This cover closes a robot's wrist gearbox, holds the output bearing, and stops the claw if its control fails. z is the output axis.

- Housing: 57 mm bore, face at z = 17, 72 mm across; five M3 threads at radius 32, at 0, ±64 and ±128 degrees. The joint must hold grease in and rain out.
- Bearing: 30 × 42 × 7, from z = 10.5; its outer ring slides.
- Shaft seal: 30 × 37 × 4.
- Claw arm: it turns with the shaft, its underside at z = 23.5. At 0 degrees its edges run from (−2, −19) to (60, −26) and from (6, 18) to (60, 0). It swings to +180 degrees and must be stopped 3 degrees past either end, against 60 N m.

Yearly need: 60.

Spigot, bearing seat and seal seat must run true to each other, so all three are turned in one chucking, from 6061-T6. The spigot is 56.95 mm with a groove for a 1.5 mm O-ring. The bearing's seat is 42.01 mm, so the ring slides. A 5 mm flange carries the counterbored M3 screws and the seal, and ends at z = 22, 1.5 mm under the arm.

The arm sweeps the upper half and a little more, so the middle of the lower half is free for a stop. I leave a land there, 46 to 71 mm across and 5 mm high, and mill its two ends to the arm's own edges, turned 3 degrees past each end of the swing. They then meet face to face. The land overlaps the arm by 3.5 mm. The edges pass 19 mm from the axis, so each face is 17 mm long and pushes at a mean lever of 21.5 mm: 60 N m is 2.8 kN on about 60 mm², or some 47 MPa. That suits a rare fault, so it needs no buffer. Two 7 mm notches keep the screws under the land within reach.

The model, in CadQuery:

```python
"""Wrist cover."""

import math
import cadquery as cq

CLEAR = 3.4  # ISO 273, medium
CAP_HEAD = 5.5  # ISO 4762: head
BEARING = (30, 42, 7)  # 6806, ISO 15: bore, outside, width
LEAD_IN = 0.5  # chamfer at bores and shaft ends
SLIP = 0.05  # a pilot is so much under its bore
SLIDE = 0.01  # a bearing's sliding ring has so much play in its seat

# Wrist
out_z, half, front = 10.5, 17, 22
r, room, seal, cord = 36, 57, 37, 1.5
screw, screw_r, screw_step = 3, 32, 64

# Claw root
root_r, root_reach, heel = 19, 60, 26

# a land on the wrist's cover, which the claw root meets so many degrees past each end of its swing
swing, over, bore, h, notch = 180, 3, 46, 5, 7


def polar(r, angle):
    return r * math.cos(math.radians(angle)), r * math.sin(math.radians(angle))


def turned(point, angle):
    x, y = point
    c, s = polar(1, angle)
    return x * c - y * s, x * s + y * c


def gear_cover():
    seat, wide = (BEARING[1] + SLIDE) / 2, BEARING[2]
    spigot = (room - SLIP) / 2
    # the O-ring's groove
    root = (room - 1.6 * cord) / 2
    o_ring_z = half - 1.5 * cord
    z0, z1 = o_ring_z - 0.7 * cord, o_ring_z + 0.7 * cord
    return (
        cq.Workplane("XZ")
        .polyline([
            (seat, out_z + LEAD_IN), (seat + LEAD_IN, out_z),
            (spigot - LEAD_IN, out_z), (spigot, out_z + LEAD_IN),
            (spigot, z0), (root, z0), (root, z1), (spigot, z1),
            (spigot, half), (r, half),
            (r, front - LEAD_IN), (r - LEAD_IN, front),
            (seal / 2 + LEAD_IN, front), (seal / 2, front - LEAD_IN),
            (seal / 2, out_z + wide), (seat, out_z + wide),
        ])
        .close()
        .revolve(360, (0, 0, 0), (0, 1, 0))
        .copyWorkplane(cq.Workplane("XY", origin=(0, 0, front)))
        .polarArray(screw_r, -2 * screw_step, screw_step, 5, fill=False)
        .cboreHole(CLEAR, CAP_HEAD + 0.5, screw)
    )


# The two edges of the claw root's arm, each from the hub outward, at the ends of the swing
first = [turned(p, -over) for p in (polar(root_r, -96), (root_reach, -heel))]
last = [turned(p, swing + over) for p in (polar(root_r, 72), (root_reach, 0))]

top_plane = cq.Plane(origin=(0, 0, front))
sector = cq.Workplane(top_plane).polyline([*first, (0, -2 * r), *last[::-1]]).close().extrude(h)

# the ways to two screws
ways = (
    cq.Workplane(top_plane)
    .polarArray(r, -2 * screw_step, screw_step, 2, fill=False)
    .slot2D(2 * (r - screw_r) + notch, notch)
    .extrude(h)
)

land = (
    cq.Workplane(top_plane)
    .circle(r - LEAD_IN)
    .circle(bore / 2)
    .extrude(h)
    .intersect(sector)
    .cut(ways)
)

result = gear_cover().union(land)
```
